A servo motor stands upright beside the turning axis of a robot arm and drives a large gear wheel deep below its flange. The part wanted joins the two. Heights are measured down from the motor's flange.

- Motor shaft: 35 mm in diameter, 58 long, with a 10 mm key. It gives 22 N m, 55 N m at peak, at up to 5,200 rpm in both directions.
- Wheel: module 2.5, 93 straight teeth, 25 mm wide, between 147 and 172 mm. Its axis is 145 mm from the motor's.
- A ball bearing, 55 × 90 × 18, sits between 104 and 122 mm. It goes in from above together with the motor.
- The gears run in oil.
- The part must come off the motor for service.
- 200 a year are needed.

A centre distance of 145 mm at module 2.5 leaves 23 teeth for this gear. At 55 N m the teeth carry 55 / 0.02875 = 1.9 kN, which is modest. The reversing duty and the pitch speed of nearly 16 m/s call for hard flanks, so I hob the teeth in 42CrMo4, induction-harden them and have them ground.

The wheel sits far below the end of the motor's shaft, so pinion and extension are one piece. It has a 35 mm blind bore with keyway at the top, a ground 55 mm journal in the middle and the teeth at the bottom. The bearing is pressed on from the motor's end, over a 54 mm body, up to a 61 mm collar.

The teeth are 29 mm wide and stand 2 mm past the wheel on both sides. Above them the neck is 48 mm, less than the root circle, so the hob runs out freely. A cross hole lets the slotting tool run out of the blind bore. An M8 set screw holds the piece on the shaft.

The part in CadQuery (millimetres):

```python
"""Pinion of A1, the arm's turning axis. z = 0 is the motor's flange and z grows down toward the wheel, so the part is drawn upside down."""

import math
import cadquery as cq

PRESS = 0.01
KEYWAY_DEPTH = {6: 2.8, 10: 3.3, 12: 3.3}
SHAFT, SHAFT_L, KEY = 35, 58, 10
HUB_BACK = 38
MODULE, TEETH, WIDTH, BACKLASH = 2.5, 23, 29, 0.1
WHEEL_RECESS = 3
A1_MOTOR_Z = 207
A1_BEARING_Z = 85
BEARING_BORE = 55


def polar(radius, degrees):
    return radius * math.cos(math.radians(degrees)), radius * math.sin(math.radians(degrees))


def turned(profile):
    """A profile of (diameter, z) revolved about z."""
    return cq.Workplane("XZ").polyline([(d / 2, z) for d, z in profile]).close().revolve(360, (0, 0), (0, 1))


def flank(module, count, backlash):
    """(radius, half the tooth's angle in degrees) from the root to the tip."""
    r = module * count / 2
    pressure = math.radians(20)
    base, root, tip = r * math.cos(pressure), r - 1.25 * module, r + module
    half = math.pi / 2 / count - backlash / 2 / r + math.tan(pressure) - pressure
    start = max(base, root)
    radii = [root] * (root < base) + [start + (tip - start) * k / 4 for k in range(5)]
    rolls = [math.acos(min(base / radius, 1)) for radius in radii]
    return [(radius, math.degrees(half - math.tan(roll) + roll)) for radius, roll in zip(radii, rolls)]


def teeth(module, count, width, backlash, z0):
    """A toothed disc from z0 up; a tooth points along x."""
    (root, half), *_ = side = flank(module, count, backlash)
    # the hob's root fillet
    side[:1] = [(root + up * module, half + math.degrees(out * module / root)) for up, out in ((0, 0.28), (0.2, 0.07))]
    tooth = [(r, -a) for r, a in side] + side[::-1]
    points = [polar(r, a + 360 * k / count) for k in range(count) for r, a in tooth]
    return cq.Workplane("XY", origin=(0, 0, z0)).polyline(points).close().extrude(width)


def keyway(bore, width, length):
    """DIN 6885 keyway in a hub, toward x."""
    return cq.Workplane("XY").box(bore / 2 + KEYWAY_DEPTH[width], width, length, centered=(False, True, False))


A1_PINION_END = A1_MOTOR_Z - HUB_BACK + WHEEL_RECESS + 2
A1_PINION_AT = A1_PINION_END - WIDTH
A1_JOURNAL, A1_COLLAR, SET_SCREW_Z = BEARING_BORE + PRESS, A1_MOTOR_Z - A1_BEARING_Z, 32
KEYWAY_END = SHAFT_L + 2

blank = turned([
    (0, 8), (52, 8), (54, 9), (54, A1_COLLAR - 21),
    (A1_JOURNAL, A1_COLLAR - 19), (A1_JOURNAL, A1_COLLAR),
    (61, A1_COLLAR), (61, A1_COLLAR + 3),
    (48, A1_COLLAR + 17), (48, A1_PINION_AT), (0, A1_PINION_AT),
])
bore = turned([(0, 8), (SHAFT + 2, 8), (SHAFT, 9), (SHAFT, 70), (0, 70)])

# The set screw, and the cross hole into which the slotting tool runs out.
d, screw = 55, 8
wall = (d - SHAFT) / 2 + 1.5
set_screw = cq.Workplane("YZ", origin=(-d / 2, 0, SET_SCREW_Z)).circle(screw / 2).extrude(wall)
run_out = cq.Workplane("YZ", origin=(d / 2, 0, KEYWAY_END)).circle((KEY + 1) / 2).extrude(-wall)

result = (
    blank
    .union(teeth(MODULE, TEETH, WIDTH, BACKLASH, A1_PINION_AT))
    .cut(bore)
    .cut(keyway(SHAFT, KEY, KEYWAY_END))
    .cut(set_screw)
    .cut(run_out)
)
```
